- Job: carry a pump with its electric motor, 12 kg together, on the sheet floor of a cabinet.
- Datum: floor surface, and the point under the middle of the motor's feet; x across the shaft, y along it.
- Motor: foot holes 7 mm, at x ±56 and y ±45. The feet are 7 thick, cover 132 × 112, and must stand 10 above the floor.
- Floor: four M5 studs at x ±86, y ±59, standing 10 high.
- Room: a wall and a rubber foot stand about 97 from the middle, one on each side.
- Loads: 120 N of weight, up to 3.6 N m at starting, and shaking at 48 Hz.
- Fitting: the motor's M6 × 16 bolts, on 1.5 washers, are driven from above. Nothing may show under the floor.
- Environment: indoor, with occasional drips.
- Needed: 3,000 a year.

The motor must stand 10 mm up, and its bolts need threads that nobody has to hold from below. A hat section does both: 1.5 mm galvanised sheet, punched and bent four times.

The crown is 135 wide and 138 long, so the feet lie on it fully. Its 8.7 mm holes take pressed-in M6 nuts. Under the crown 8.5 mm are free. The nuts take 4 of these, and the bolts' tips end 2.5 above the floor.

The flanks slope at 45° down to two brims, each 18 wide, with 5.5 holes for the studs. The brims end 94 from the middle, about 3 short of the neighbours.

Starting torque is a small load here: 3.6 N m over 112 mm is 32 N a side, against 60 N of weight.

The part in OpenSCAD (millimetres):

```openscad
// Pump bed, drawn where it stands in the cabinet: the brief's datum lies at x = -88, y = 174, z = 54.

$fn = 96;

eps = 0.5;
BOTH = [1, -1];
STAY_T = 1.5;
BASE_T = 2;
BASE_Z = 52;
FLOOR = BASE_Z + BASE_T;
CLEAR = 5.5;        // M5
CLINCH_HOLE = 8.7;  // M6
PUMP_X = -88;
PUMP_Y = 84;
BED_Z = 64;
MOTOR_FEET = [112, 90];
MOTOR_FOOT_Y = 90;
BED_X = [94, 76, 67.5];  // the hat section's brim, foot and crown
BED_Y = [105, 243];
BED_STUD_X = 86;
MOTOR_BOLTS = [for (s = BOTH, k = BOTH)
    [PUMP_X + s * MOTOR_FEET.x / 2, PUMP_Y + MOTOR_FOOT_Y + k * MOTOR_FEET.y / 2, BED_Z]];
BED_STUDS = [for (s = BOTH, y = [BED_Y[0] + 10, BED_Y[1] - 10])
    [PUMP_X + s * BED_STUD_X, y, BASE_Z]];

function left(v) = [-v.y, v.x];

// Where the lines along a and b, which meet at p, meet again when moved left by t.
function inset(p, a, b, t) = p + left(a + b) * t / (1 + a * b);

// The corner at p between directions a and b, as an arc of radius r.
function corner(p, a, b, r) =
    let (turn = atan2(cross(a, b), a * b), s = sign(turn), n = ceil($fn / 8))
    turn == 0 ? [p] :
    let (c = inset(p, a, b, s * r), start = atan2(a.y, a.x) - s * 90)
    [for (i = [0:n]) let (w = start + turn * i / n) c + r * [cos(w), sin(w)]];

// Cylinders along z, from lo to hi above each place.
module rods(d, places, lo, hi) {
    for (p = places)
        translate(p + [0, 0, lo]) cylinder(d = d, h = hi - lo);
}

// A bent strip along y, with its metal left of the line and inner radii of one thickness.
module fold(line, t, lo, hi) {
    last = len(line) - 1;
    ways = [for (i = [0:last - 1]) (line[i + 1] - line[i]) / norm(line[i + 1] - line[i])];
    near = [for (i = [0:last])
        let (a = ways[max(i - 1, 0)], b = ways[min(i, last - 1)])
        each corner(line[i], a, b, cross(a, b) > 0 ? 2 * t : t)];
    far = [for (i = [0:last])
        let (a = ways[max(i - 1, 0)], b = ways[min(i, last - 1)])
        each corner(inset(line[i], a, b, t), a, b, cross(a, b) > 0 ? t : 2 * t)];
    translate([0, hi, 0]) rotate([90, 0, 0])
        linear_extrude(hi - lo)
            polygon(concat(near, [for (i = [len(far) - 1:-1:0]) far[i]]));
}

half = [[BED_X[0], FLOOR], [BED_X[1], FLOOR], [BED_X[2], BED_Z - STAY_T]];
hat = [for (s = BOTH, i = [0:2])
    let (p = half[s > 0 ? i : 2 - i]) [PUMP_X - s * p.x, p.y]];

difference() {
    fold(hat, STAY_T, BED_Y[0], BED_Y[1]);
    rods(CLEAR, BED_STUDS, 0, BASE_T + STAY_T + eps);
    rods(CLINCH_HOLE, MOTOR_BOLTS, -6, eps);
}
```
